- Four of these hold a turbocharger's compressor cover on its bearing housing; 1,600 a year.
- The cover must turn to any angle when they are slackened.
- Datum: the cover's flat rear face, from 145 to 169 mm diameter. Eight M6 holes are tapped in it, 45° apart on a 156 mm circle, two for each clamp.
- Inside it lies the bearing housing's round flange, 144 mm across, standing 0.2 mm proud, flat inward to 124 mm.
- The clamps go on from behind after the cover is in place and before the turbine housing. The bearing housing's body is at most 110 mm across behind its flange, so a closed ring would pass over it too; but once the turbine housing is on, only separate pieces can be taken off or put back.
- Boost pushes the two apart with 2.8 kN in all. Each screw pulls about 4.2 kN. Air inside reaches 165 °C.

Each clamp is a flat arc that bridges the step between flange and cover. Because the flange stands proud, the plate bears on its edge and rocks its heel onto the cover, so it always grips.

The screw lies 6 mm from the flange's edge and 6.5 mm from the heel, so about 2.2 kN of its 4.2 kN reaches the flange. Eight screws give 17 kN against 2.8.

That bends the plate with 13 N m at each screw. At 5 mm thick, with about 32 mm of width per screw after the holes, it sees 96 MPa. At 3 mm it would see 268 MPa and 304 stainless would yield.

The arc runs from 64 to 85 mm radius, which laps the flange by 8 mm. The two 6.6 mm holes take up small errors of spacing. Laser cutting and tumbling finish it; the rounded corners spare the fitter's hands.

The part in CadQuery (millimetres):

```python
"""Cover clamp.

The origin lies on the turbocharger's axis. z = 0 is the face that bears on the flange, 0.2 mm behind the cover's rear face; z points rearward.
"""

import math
import cadquery as cq

COVER_CLAMP = dict(inner=64, circle=78, outer=85, t=5, spread=45, d=6, length=16, hole=6.6, at=(45, 135, 225, 315), washer=(6.5, 10.8, 1.8))

clamp = COVER_CLAMP

half = math.radians(clamp["spread"] / 2) + 1.4 * clamp["d"] / clamp["circle"]
inner, outer = clamp["inner"], clamp["outer"]
c, s = math.cos(half), math.sin(half)

plate = (
    cq.Workplane("XY")
    .moveTo(inner * c, -inner * s)
    .lineTo(outer * c, -outer * s)
    .threePointArc((outer, 0), (outer * c, outer * s))
    .lineTo(inner * c, inner * s)
    .threePointArc((inner, 0), (inner * c, -inner * s))
    .close()
    .extrude(clamp["t"])
    .edges("|Z")
    .fillet(clamp["d"] / 2 + 1)
    .faces(">Z")
    .workplane(origin=(0, 0, 0))
    .polarArray(clamp["circle"], -clamp["spread"] / 2, clamp["spread"], 2)
    .hole(clamp["hole"])
)

result = plate
```
